- The body of a weatherproof camera pod, left or right of a pan-tilt head.
- Datum: the pod's centre, z along the line of sight.
- Ends: plates with spigots 93.4 mm square, 3 mm long, corner radii 7. A 1.5 mm cord seals each joint just outside the spigot, and tie rods clamp the plates.
- Inside: a camera 117 mm long with its plug, and at least 25 mm more for cables, between the spigots.
- One side, at the centre: a round flange passes out through the wall with a 45.9 mm body, and bears inside with a 66 mm shoulder. Its M4 threads lie on a 56 mm circle, at 45° to the axes.
- Top: a sunshade held by four M3 screws at 28 mm either side and 50 mm fore and aft.
- Torque through the flange up to 9 N m.
- Sun, rain, frost. 200 a year.

A square box open at both ends is a stock shape: 6063 square tube, 100 mm outside with 3 mm walls and 10 mm corners. Sawing it to length needs no tooling and leaves no seam to leak.

The inside is 94 mm square, so the spigots enter with 0.3 mm all round. Stock tube can be narrower inside than this play allows, so each mouth is milled to 94 mm square, 4 mm deep, with 7 mm corners. Both ends are faced after sawing, because the sealing cords bear on them.

At 154 mm long, the tube leaves 148 between the spigots: 117 for the camera, 30 behind it for its cables and 1 in front.

The flange's hole is 46 mm, with four 4.5 mm holes round it. Inside, the wall is flat over 80 mm, enough for the 66 mm shoulder. The torque puts only 80 N on each screw. The sunshade's M3 threads are cut straight into the wall, six turns in 3 mm. All these holes open into the pod, so to keep rain out the screws are set in thread locker and the flange is bedded in silicone.

The hole lies at mid-length, so the same tube turned end for end serves the other side.

CAD program (build123d, mm):

```python
"""Pod tube."""

import math
from build123d import *

X = Vector(1, 0, 0)
Y = Vector(0, 1, 0)
SIDES = (-1, 1)
ON_BASE = (Align.CENTER, Align.CENTER, Align.MIN)
POD = 100
POD_WALL = 3
POD_CORNER = 10
POD_TUBE = 154
POD_FLANGE_D = 46
POD_FLANGE_CIRCLE = 56
HOOD_SCREWS = (56, 100)
PITCH = {3: 0.5, 4: 0.7, 5: 0.8, 6: 1, 8: 1.25}
CLEARANCE = {3: 3.4, 4: 4.5, 5: 5.5, 6: 6.6, 8: 9}


def polar(radius, angle):
    return radius * math.cos(math.radians(angle)), radius * math.sin(math.radians(angle))


def circle_of(diameter, count, z=0, start=0):
    """Points evenly spaced on a bolt circle."""
    return [(*polar(diameter / 2, start + 360 * k / count), z) for k in range(count)]


def corners_of(length, width, z=0, centre=(0, 0)):
    """The four points of a rectangular hole pattern."""
    return [(centre[0] + a * length / 2, centre[1] + b * width / 2, z) for a in SIDES for b in SIDES]


def facing(points, way):
    return [Plane(p, z_dir=way).location for p in points]


def rounds(points, way, diameter, length, mode=Mode.ADD):
    with Locations(*facing(points, way)):
        Cylinder(diameter / 2, length, align=ON_BASE, mode=mode)


def holes(points, way, diameter, depth):
    rounds(points, way, diameter, depth, Mode.SUBTRACT)


def tapped(points, way, size, depth, blind=True):
    holes(points, way, size, depth)
    if blind:
        holes(points, way, size - PITCH[size], depth + 3 * PITCH[size])


with BuildPart() as tube:
    with BuildSketch():
        RectangleRounded(POD, POD, POD_CORNER)
        RectangleRounded(POD - 2 * POD_WALL, POD - 2 * POD_WALL, POD_CORNER - POD_WALL, mode=Mode.SUBTRACT)
    extrude(amount=POD_TUBE / 2, both=True)
    holes([(POD / 2, 0, 0)], -X, POD_FLANGE_D, POD_WALL)
    holes([(POD / 2, y, z) for y, z, _ in circle_of(POD_FLANGE_CIRCLE, 4, start=45)], -X, CLEARANCE[4], POD_WALL)
    tapped([(x, POD / 2, z) for x, z, _ in corners_of(*HOOD_SCREWS)], -Y, 3, POD_WALL, blind=False)

result = tube.part
```
